- Side wall of a small tracked toy tank. It holds the cross plates and carries four axles.
- Datum: y forward from the drive axle, z up from the floor, mm.
- Axles, 2 across, turning: (0, 40), (30.5, 16.7), (112, 16.7), (151, 40).
- Five tabs arrive square to the wall, each 10 × 2 and 1.8 long, split for a 2 × 6 screw with a 3.8 head:
  - deck, level: (8, 52.5) and (120, 52.5); its top is at z = 53.5
  - nose plate, falling 26° forward: (149.5, 46.2)
  - tail plate, falling 33° forward: (4, 21.7)
  - crosspiece, rising 33° forward: (152.5, 32)
- Track tension loads an end axle with about 3.2 N at each wall.
- Room: y = −16 to 170, z = 8 to 60.
- Used indoors, dry. 40,000 a year, two per toy.

The wall needs only holes, slots and an outline, so it is laser-cut from 2 mm plywood, and one drawing serves both sides.

The axles run in plain 2.3 holes. At 3.2 N the wood sees 3.2 / (2 × 2) = 0.8 MPa, so no bushes are needed.

Slots are 10.2 × 2.2, which leaves the tabs 0.2 of play. The 3.8 screw head still bears on 0.8 of wood at each side of the slot.

The outline follows the plates. The top edge stands at z = 56, 2.5 above the deck. Level with the deck, it would leave the deck's slots open at the top; here 2.4 of wood closes them. The sloping edges run parallel to the nose plate, tail plate and crosspiece, with at least 2.1 of wood outside each slot. The belly is at z = 10, clear of the floor limit. The nose is rounded to 5, and the rear corners to 2.

The model, in CadQuery:

```python
"""Hull side, drawn flat: x here is the brief's y, and y is the brief's z. The thickness runs along z."""

from math import cos, radians, sin, tan
import cadquery as cq

PLY = 2
TAB = 10
SLOT_PLAY = 0.2  # along the tab and through its thickness: the screw makes the joint
SLOT = PLY + SLOT_PLAY
DRIVE_AXLE, REAR_AXLE, FRONT_AXLE, IDLER_AXLE = (0, 40), (30.5, 16.7), (112, 16.7), (151, 40)
AXLES = (DRIVE_AXLE, REAR_AXLE, FRONT_AXLE, IDLER_AXLE)
AXLE_HOLE = 2.3
DECK_TOP, BELLY = 53.5, 10
TAIL_Y = -12
DECK_FRONT = 136
DECK_TABS = (8, 120)
RAIL_START, RAIL_TOP = -2, DECK_TOP + 2.5
NOSE_ANGLE, NOSE_LENGTH, NOSE_GAP, NOSE_ROUND = 26, 28, 0.7, 5
BELLY_REAR, BELLY_FRONT, RAMP_ANGLE, SLOT_INSET = 15.5, 125, 33, 3.5
TAIL_PLATE_AT = 16
CROSSPIECE_AT = 35


def step(point, angle, along, across=0):
    """The point that lies along a direction from another, and across it to the left."""
    c, s = cos(radians(angle)), sin(radians(angle))
    return point[0] + along * c - across * s, point[1] + along * s + across * c


NOSE_TAB = step((DECK_FRONT + NOSE_GAP, DECK_TOP), -NOSE_ANGLE, NOSE_LENGTH / 2 + NOSE_GAP, -PLY / 2), -NOSE_ANGLE
TAIL_TAB = step((BELLY_REAR, BELLY), -RAMP_ANGLE, -TAIL_PLATE_AT, SLOT_INSET), -RAMP_ANGLE
CROSSPIECE_TAB = step((BELLY_FRONT, BELLY), RAMP_ANGLE, CROSSPIECE_AT, SLOT_INSET), RAMP_ANGLE
HULL_TABS = [*(((y, DECK_TOP - PLY / 2), 0) for y in DECK_TABS), NOSE_TAB, TAIL_TAB, CROSSPIECE_TAB]

brow = (DECK_FRONT + NOSE_GAP, RAIL_TOP)
falls, rises = tan(radians(NOSE_ANGLE)), tan(radians(RAMP_ANGLE))
tip_y = (RAIL_TOP - BELLY + falls * brow[0] + rises * BELLY_FRONT) / (falls + rises)
heel = (TAIL_Y, BELLY + (BELLY_REAR - TAIL_Y) * rises)
side = (
    cq.Workplane("XY")
    .polyline([heel, (BELLY_REAR, BELLY), (BELLY_FRONT, BELLY), (tip_y, BELLY + (tip_y - BELLY_FRONT) * rises), brow,
               (RAIL_START, RAIL_TOP), (RAIL_START, DECK_TOP), (TAIL_Y, DECK_TOP)])
    .close()
    .extrude(PLY)
)
side = side.edges("|Z").edges(">X").fillet(NOSE_ROUND)
side = side.edges("|Z").edges("<X").fillet(PLY)
side = side.edges("|Z").edges(">Y").edges("<X").fillet(1)
for point, slope in HULL_TABS:
    slot = cq.Workplane("XY").rect(TAB + SLOT_PLAY, SLOT).extrude(PLY)
    side = side.cut(slot.rotate((0, 0, 0), (0, 0, 1), slope).translate((*point, 0)))
side = side.cut(cq.Workplane("XY").pushPoints(AXLES).circle(AXLE_HOLE / 2).extrude(PLY))

result = side
```
